A car's wiper module is screwed to the body at several points. At two of them this part keeps the motor's hum out of the body.
- One seat is an 18 mm hole in 2 mm steel sheet.
- The other is a cast eye, 5 mm thick, with an 18 mm hole in a 2 mm web at mid-thickness. The recess on each side of the web is 25.5 mm wide.
- A steel sleeve, 12 mm outside and 8 mm long, passes through the part, centred on the web. An M6 screw clamps the sleeve between flat faces.
- The eye must touch neither the sleeve nor those faces.
- A frozen wiper blade can push about 250 N across the hole for some seconds.
- Rain, salt, -30 to +80 °C.
- It is pushed in by hand, without glue.
- 600,000 a year.

EPDM stands the weather and the cold, and is soft enough to be buttoned through the hole. The part is a ring, 23.5 mm across, with a groove 18 mm in diameter and 2 mm wide. Its lips overlap the web by 2.75 mm and clear the recess by 1 mm all round.

It is 9 mm high, so the 8 mm sleeve lets the screw squeeze it by 1 mm and no more. Clamped, it still stands 1.5 mm proud of the cast eye on each side. The bore is 11.4 mm and grips the 12 mm sleeve.

It is moulded with the parting along its axis, so that the groove draws, and a pin forms the bore. The outer edges are rounded by 1.2 mm.

250 N on an edge of 18 x 2 mm is 7 MPa. That is high for rubber and bearable only briefly, so it is to be tested.

The part in FreeCAD (millimetres):

```python
"""Grommet."""

import FreeCAD as App
import Part
from FreeCAD import Vector

PLATE_T = 2
GROMMET_D = 23.5
GROMMET_H = 9
EYE_HOLE = 18
SLEEVE_D = 12
GROMMET_GRIP = 0.6

bore, r, h, groove = (SLEEVE_D - GROMMET_GRIP) / 2, GROMMET_D / 2, GROMMET_H / 2, PLATE_T / 2

grommet = Part.makeCylinder(r, GROMMET_H, Vector(0, 0, -h))
rims = [e for e in grommet.Edges if isinstance(e.Curve, Part.Circle)]
grommet = grommet.makeFillet(1.2, rims)

ring = Part.makeCylinder(r + 1, PLATE_T, Vector(0, 0, -groove)).cut(
    Part.makeCylinder(EYE_HOLE / 2, PLATE_T, Vector(0, 0, -groove))
)
grommet = grommet.cut(ring)
grommet = grommet.cut(Part.makeCylinder(bore, GROMMET_H + 2, Vector(0, 0, -h - 1)))

result = grommet
Part.show(result)
```
